Under the floor plate of an indoor delivery robot, a bracket holds a sensor of up to 120 g and 50 mm deep that reads marks on the floor; two different sensors use the same bracket, so 600 are needed a year. Measured from the plate's underside and the sensor's flat back, the plate has two M4 threads 44 mm apart and 18 mm behind that back, and the sensor has two M4 threads 44 mm apart, 28 mm below the plate, with its lead, up to 4 mm thick, leaving midway between them. The sensor's height must adjust by at least 3 mm each way, the floor is 66 mm below the plate and often wet from mopping, and the bracket must stay 20 mm clear of it.

Two faces at right angles have to be joined, and the load is tiny: 1.2 N at 43 mm from the foot's screws, or 1.4 MPa in a 2 mm sheet 64 mm wide. A laser-cut aluminium angle with one bend does it, and it won't rust over a wet floor.

The height setting goes into the leg. Two upright slots, 4.5 mm wide and 12 mm long, let M4 screws move 4 mm either way. Between them a 14 mm hole passes the lead, with room for it at every setting.

The foot has plain 4.5 mm holes 18 mm from the leg's outer face. That leaves 16 mm inside the bend for a screw head and key. It runs 8 mm past the holes. The leg is 39 mm tall, which leaves 5 mm of metal beyond the slots and keeps its edge 27 mm off the floor. The free corners are rounded to 3 mm.

CAD program (build123d, mm):

```python
"""Sensor bracket, drawn upside down: z = 0 lies against the plate's underside, and z points toward the floor.
Slots set the sensor's height over the floor; its lead passes between them."""

import math
from build123d import *

BASE_Z = 66
BRACKET_T = 2
FLOOR_SENSOR_Z = 38
SENSOR_PITCH = 44
SENSOR_FOOT = 18
SIDES = (1, -1)


def folded(points, t):
    """The section of a sheet of thickness t bent along these points of its middle, with an inside radius of t."""
    points = [Vector(p) for p in points]
    ways = [(b - a).normalized() for a, b in zip(points, points[1:])]
    across = [way.rotate(Axis.Z, 90) * t / 2 for way in ways]
    mitres = [across[0], *((a + b) / (1 + a.dot(b) / a.dot(a)) for a, b in zip(across, across[1:])), across[-1]]
    with BuildSketch() as section:
        with BuildLine():
            Polyline(*(p + m for p, m in zip(points, mitres)), *(p - m for p, m in zip(points[::-1], mitres[::-1])), close=True)
        make_face()
        for p, m, a, b in zip(points[1:], mitres[1:], ways, ways[1:]):
            left = math.copysign(1, a.cross(b).Z)
            fillet(section.vertices().sort_by_distance(p + m * left)[0], t)
            fillet(section.vertices().sort_by_distance(p - m * left)[0], 2 * t)
    return section.sketch


def angle_bracket(width, foot, height, t, foot_holes, leg_holes, leg_slots=()):
    """The foot lies on z = 0 and reaches along +y; the leg's outer face is y = 0. Holes: (x, distance from the corner, diameter)."""
    with BuildPart() as bracket:
        extrude(Plane.YZ * folded([(foot, t / 2), (t / 2, t / 2), (t / 2, height)], t), width / 2, both=True)
        fillet(bracket.edges().filter_by(Axis.Z).group_by(Axis.Y)[-1] + bracket.edges().filter_by(Axis.Y).group_by(Axis.Z)[-1], 3)
        for plane, holes, way in ((Plane.XY, foot_holes, 1), (Plane.XZ, leg_holes, -1)):
            if holes:
                with BuildSketch(plane):
                    for x, along, d in holes:
                        with Locations((x, along)):
                            Circle(d / 2)
                extrude(amount=way * t, mode=Mode.SUBTRACT)
        for x, along, d, length in leg_slots:
            with BuildSketch(Plane.XZ):
                with Locations((x, along)):
                    SlotOverall(length, d, rotation=90)
            extrude(amount=-t, mode=Mode.SUBTRACT)
    return bracket.part


pair = [side * SENSOR_PITCH / 2 for side in SIDES]

result = angle_bracket(64, SENSOR_FOOT + 8, BASE_Z - FLOOR_SENSOR_Z + 11, BRACKET_T, [(x, SENSOR_FOOT, 4.5) for x in pair],
                     [(0, BASE_Z - FLOOR_SENSOR_Z, 14)], [(x, BASE_Z - FLOOR_SENSOR_Z, 4.5, 12) for x in pair])
```
